A delivery robot backs onto a wall dock to charge. Two of these contacts on its rear panel, one for each pole, meet the dock's sprung contacts several times a day.

- Current 3.5 A at 29.4 V.
- The robot may stop up to 35 mm to either side of the dock's middle.
- The poles' centre lines are level and 25 mm apart; keep at least 10 mm of air between them.
- The panel is plastic, 2.5 mm thick, with 4.5 mm holes 32 mm to each side of the middle. M4 x 8 screws come from inside.
- At the middle an opening in the panel lets a ring terminal lie straight on the contact, held by an M4 x 6 screw.
- The panel is flat and sunk into the robot's round cover, of radius 287 mm: it lies 12 mm behind the cover's surface at the middle.
- Guests' hands and cleaning cloths touch it.
- 4,800 a year.

Thirty-five millimetres of docking error to each side asks for a long level contact, so I make it a plain bar 90 long: 45 each way leaves 10 for the dock's contact itself. At 12 high, two bars on a 25 pitch keep 13 of air.

Free-cutting brass C360 conducts well and taps cleanly. Nickel plating keeps the face bright under hands and wet cloths. The stock is a flat with edges of radius 2, so sawing gives the outline and no sharp long edge faces the guest. The sawn ends are another matter: left square, their sharp edges would stand proud of the cover, where they could cut a hand or catch a cloth. So I round all edges of both ends to 0.5 mm before plating; that still leaves 9.5 of the 10 for the dock's contact.

The bar is 10 deep, which leaves room for blind threads. Its middle stays inside the round cover, and its ends stand 1 to 2 mm proud. Three M4 holes enter from behind, at the middle and 32 to each side, threaded 6.6 deep. The panel screws reach 5.5 into them. The drill's point stops about 1 mm short of the front, so the contact face stays whole. The middle thread takes the terminal directly, and the current doesn't depend on the plastic staying tight.

The model, in OpenSCAD:

```openscad
// Contact bar. Its back lies on z = 0.

$fn = 96;
eps = 0.01;

BAR_SIZE = [90, 12, 10];
BAR_ROUND = 2;
BAR_SCREW = 32;
BAR_END_ROUND = 0.5;  // the ends stand proud of the cover, where hands and cloths pass
DRILL_POINT = 118;

function tap_drill(d) = lookup(d, [[3, 2.5], [4, 3.3], [5, 4.2], [6, 5], [8, 6.8]]);

// A tapped blind hole that runs along +z from z = 0 and ends in the drill's point.
module blind_hole(d, thread, depth) {
    core = tap_drill(d) / 2;
    rotate_extrude()
        polygon([
            [0, -eps], [d / 2, -eps], [d / 2, thread], [core, thread],
            [core, depth], [0, depth + core / tan(DRILL_POINT / 2)]
        ]);
}

// A round rod along x, centred, with rounded rims.
module rod(length, r, rim) {
    rotate([0, 90, 0])
        rotate_extrude()
            intersection() {
                offset(r = rim) offset(delta = -rim)
                    square([2 * r, length], center = true);
                translate([0, -length / 2 - 1])
                    square([r + 1, length + 2]);
            }
}

BAR_THREAD = [6.6, 8];

module bar() {
    length = BAR_SIZE[0];
    width = BAR_SIZE[1];
    height = BAR_SIZE[2];
    difference() {
        hull()
            for (y = [-1, 1] * (width / 2 - BAR_ROUND), z = [BAR_ROUND, height - BAR_ROUND])
                translate([0, y, z])
                    rod(length, BAR_ROUND, BAR_END_ROUND);  // before plating
        for (i = [-1:1])
            translate([i * BAR_SCREW, 0, 0])
                blind_hole(4, BAR_THREAD[0], BAR_THREAD[1]);
    }
}

bar();
```
